A drone's rear arms are hollow and open below. This part closes one and is also the foot it lands on. It must fit both left and right arms.

Datum: x from the arm's hinge axis, y from the beam's centreline, z up from the ground, in mm.

- Arm: inside width 6.1, ending in a round cup 17.2 inside, centred at x 85.5.
- Arm's lower edge: z 8.2 at x 14, falling to 5.3 at x 75, then level.
- Bosses for 1.4 screws: x 29 and 66.5, ending 2.6 above that edge.
- Motor floor in the cup: 1.2 thick, underside z 9.6, with motor screws M1.6 × 4 at (83, ±4.3).
- Three 0.7 wires lie above this part.
- Propeller guard: needs a window 3.2 wide and 1.3 high in the foot's outer wall, just under the arm's edge.
- Landing: 5 N upward at the foot.
- 200,000 a year.

The part lies symmetrically about the beam's centreline, so one shape serves both hands and one mould makes all 200,000.

A strip 5.8 mm wide and 1.1 mm thick lies flush in the arm's lower edge, with a disc of 16.9 mm closing the cup. Wells for the screw heads rise 2.6 mm to meet the arm's bosses.

The foot is a short hollow block that ends on the ground in a pad 3.7 × 7 mm, with a sole 1.2 mm thick. It stands at x 90.8, 7.8 mm beyond the two motor screws. Hung from those alone, it would bend the thin disc at each landing. Two ribs therefore run on up from its side walls to the motor's floor and carry the 5 N straight into it. The motor screws clamp the part there as well.

It is injection moulded in ABS.

The model, in build123d:

```python
"""Foot cover."""

import math
from functools import cache
from build123d import *

WALL = 1.2
DRAFT = 1.0
CLEAR = 1.6
WELL = 3.2
WELL_BOSS = WELL + 2.2
FLANGE = 1.1
FRONT = dict(hinge=(26, 25), length=88.5, crank=5.5, hand=-1, heading=81, fold=99, drum=(32.3, 39.8), heel=7, rib=52, step=(8.5, 12), cup=28.6, root=39.8, top=40.9)
REAR = dict(hinge=(-44, 24.5), length=85.5, crank=9, hand=1, heading=125, fold=-125, drum=(8.2, 20.8), heel=12, rib=60, step=(14, 75), cup=5.3, root=18.3, top=17.8)
BEAM_HALF = 4.25
STEP_EASE = 1.2
CUP_R = 9.8
CUP_SEAT = 5.5
COVER, COVER_SEAT, LEG_WELL = 1.1, 2.6, 3.5
FOOT = dict(top=(5.4, 4.4, 8.4), tip=(5.3, 3.7, 7), hollow=4.1)
GUARD_WINDOW = (3.2, 1.3)
MOTOR_PCD = 10
MOTOR_HOLES = (0, 120, 240)


def outline(points, inset=0.0):
    """A face on XY through corners (x, y) or (x, y, radius), moved in by inset."""
    area = sum(a[0] * b[1] - b[0] * a[1] for a, b in zip(points, points[1:] + points[:1]))
    points = points if area > 0 else points[::-1]
    spots, ends, edges = [Vector(*p[:2]) for p in points], [], []
    for k, p in enumerate(points):
        u, v = (spots[k] - spots[k - 1]).normalized(), (spots[(k + 1) % len(spots)] - spots[k]).normalized()
        turn = math.atan2(u.cross(v).Z, u.dot(v))
        inward = Vector(-u.Y - v.Y, u.X + v.X).normalized()
        corner = spots[k] + inward * (inset / math.cos(turn / 2))
        r = max(p[2] - math.copysign(1, turn) * inset, 0.3) if len(p) > 2 else 0
        run = r * math.tan(abs(turn) / 2)
        ends.append((corner - u * run, corner + inward * math.copysign(r / math.cos(turn / 2) - r, turn), corner + v * run, r))
    for (a, m, b, r), after in zip(ends, ends[1:] + ends[:1]):
        edges += ([Edge.make_three_point_arc(a, m, b)] if r else []) + [Edge.make_line(b, after[0])]
    return Face(Wire(edges))


def oblong(x0, x1, y0, y1, r=0):
    return [(x, y, r) if r else (x, y) for x, y in ((x0, y0), (x1, y0), (x1, y1), (x0, y1))]


def block(points, z0, z1, inset=0.0, draft=DRAFT, edge=0.0):
    """A drafted prism that has its outline at z0 and narrows toward z1 (or widens, if draft is negative), where edge rounds it."""
    solid = Solid.extrude(Pos(0, 0, z0) * outline(points, inset), (0, 0, z1 - z0))
    way = (0, 0, math.copysign(1, z1 - z0))
    if draft:
        solid = solid.draft([f for f in solid.faces() if abs(f.normal_at().Z) < 0.5], Plane((0, 0, z0), z_dir=way), draft)
    return solid.fillet(edge, solid.faces().sort_by(Axis((0, 0, 0), way))[-1].edges()) if edge else solid


def across(points, y0=-60, y1=60, inset=0.0):
    """An outline in x and z, drawn out along y."""
    return Solid.extrude(Plane.XZ.offset(-y0) * outline(points, inset), (0, y1 - y0, 0))


def brick(x0, x1, y0, y1, z0, z1):
    return Solid.make_box(abs(x1 - x0), abs(y1 - y0), abs(z1 - z0), Plane((min(x0, x1), min(y0, y1), min(z0, z1))))


def peg(x, y, d, z0, z1, draft=DRAFT):
    """A drafted round that is d across at z1 and widens toward z0: a boss on its tip, or a hole on its floor."""
    plane, h = Plane((x, y, z0), z_dir=(0, 0, math.copysign(1, z1 - z0))), abs(z1 - z0)
    return Solid.make_cone(d / 2 + h * math.tan(math.radians(draft)), d / 2, h, plane) if draft else Solid.make_cylinder(d / 2, h, plane)


def below(line, drop=0.0):
    """All that lies under a line in x and z."""
    return across([(x, z - drop) for x, z in line] + [(line[-1][0], -40), (line[0][0], -40)], -150, 150)


def arm_line(arm):
    """The arm's underside, in x and z; a flatter slope eases the corner of the front arm's step."""
    x, z = arm["step"][0], arm["drum"][0]
    corner = [(x - STEP_EASE, z), (x + STEP_EASE, underside(arm, x + STEP_EASE))] if arm is FRONT else [(x, z)]
    return [(-40, z), *corner, (arm["step"][1], arm["cup"]), (140, arm["cup"])]


def underside(arm, x):
    (x0, x1), z0, z1 = arm["step"], arm["drum"][0], arm["cup"]
    return z0 + (z1 - z0) * min(max((x - x0) / (x1 - x0), 0), 1)


def cover_screws(arm):
    return [(x, arm["crank"], underside(arm, x)) for x in (arm["heel"] + 17, arm["length"] - 19)]


def motor_screws(arm):
    return [(arm["length"] + MOTOR_PCD / 2 * math.cos(math.radians(a)), arm["crank"] + MOTOR_PCD / 2 * math.sin(math.radians(a))) for a in MOTOR_HOLES]


def leg_shape(arm, leg, t=0.0):
    """The tapering leg under the motor, or what lies t inside it."""
    top, z = arm["cup"] + 2 * bool(t), (arm["cup"] - leg["hollow"] - (COVER - t)) * bool(t)
    wires = []
    for h in (top + 0.3, z):
        x, a, b = (u + (v - u) * h / arm["cup"] for u, v in zip(leg["tip"], leg["top"]))
        wires.append((Pos(arm["length"] + x, 0, h) * outline(oblong(-a / 2, a / 2, -b / 2, b / 2, 1.5), t)).outer_wire())
    return Solid.make_loft(wires, ruled=True)


def guard_window(arm, leg, grow=0.0):
    x = arm["length"] + leg["top"][0]
    return brick(x, x + leg["top"][1] / 2 + 0.3, -GUARD_WINDOW[0] / 2 - grow, GUARD_WINDOW[0] / 2 + grow, arm["cup"] - GUARD_WINDOW[1] - grow, arm["cup"] + 3)


def leg_screws(arm):
    """The two motor screws that also pass through the cover: x, y and the seat of the head."""
    return [(x, y - arm["crank"], arm["cup"] + CUP_SEAT - WALL - FLANGE) for x, y in motor_screws(arm)[1:]]


def cover_part(arm, leg):
    """The strip that closes an arm from below, with its leg; it lies on y = 0 and serves both sides."""
    length, start = arm["length"], arm["step"][0] + 5
    with BuildPart() as cover:
        with BuildSketch():
            with Locations((start, 0)):
                Rectangle(length - start, 2 * (BEAM_HALF - WALL - 0.15), align=(Align.MIN, Align.CENTER))
            with Locations((length, 0)):
                Circle(CUP_R - WALL - 0.15)
        extrude(amount=40)
        add(below(arm_line(arm), -COVER), mode=Mode.INTERSECT)
        add(below(arm_line(arm)), mode=Mode.SUBTRACT)
        add(leg_shape(arm, leg))
        add([peg(x, 0, WELL_BOSS - 0.1, z + 0.6, z + COVER_SEAT, 0) for x, _, z in cover_screws(arm)])
        add([leg_shape(arm, leg, COVER), guard_window(arm, leg)], mode=Mode.SUBTRACT)
        add([h for x, _, z in cover_screws(arm) for h in (peg(x, 0, WELL, z - 1, z + COVER_SEAT - FLANGE, 0), peg(x, 0, CLEAR, z, z + 4, 0))], mode=Mode.SUBTRACT)
        # The leg's side walls go on up as ribs to the motor's seat, where two motor screws clamp them
        rib, foot = leg["top"][2] / 2 - 0.95, arm["cup"] + 0.6
        for x, y, seat in leg_screws(arm):
            add([peg(x, y, LEG_WELL + 2.2, foot, seat + FLANGE, 0.6), block(oblong(x, length + 7, math.copysign(rib, y), math.copysign(rib + 1.15, y)), seat + FLANGE, foot, draft=-0.5)])
            add([peg(x, y, LEG_WELL, foot - 1, seat, 0.6), peg(x, y, 1.8, seat, seat + 2, 0)], mode=Mode.SUBTRACT)
    return cover.part


@cache
def make_foot_cover():
    return cover_part(REAR, FOOT)


result = make_foot_cover()
```
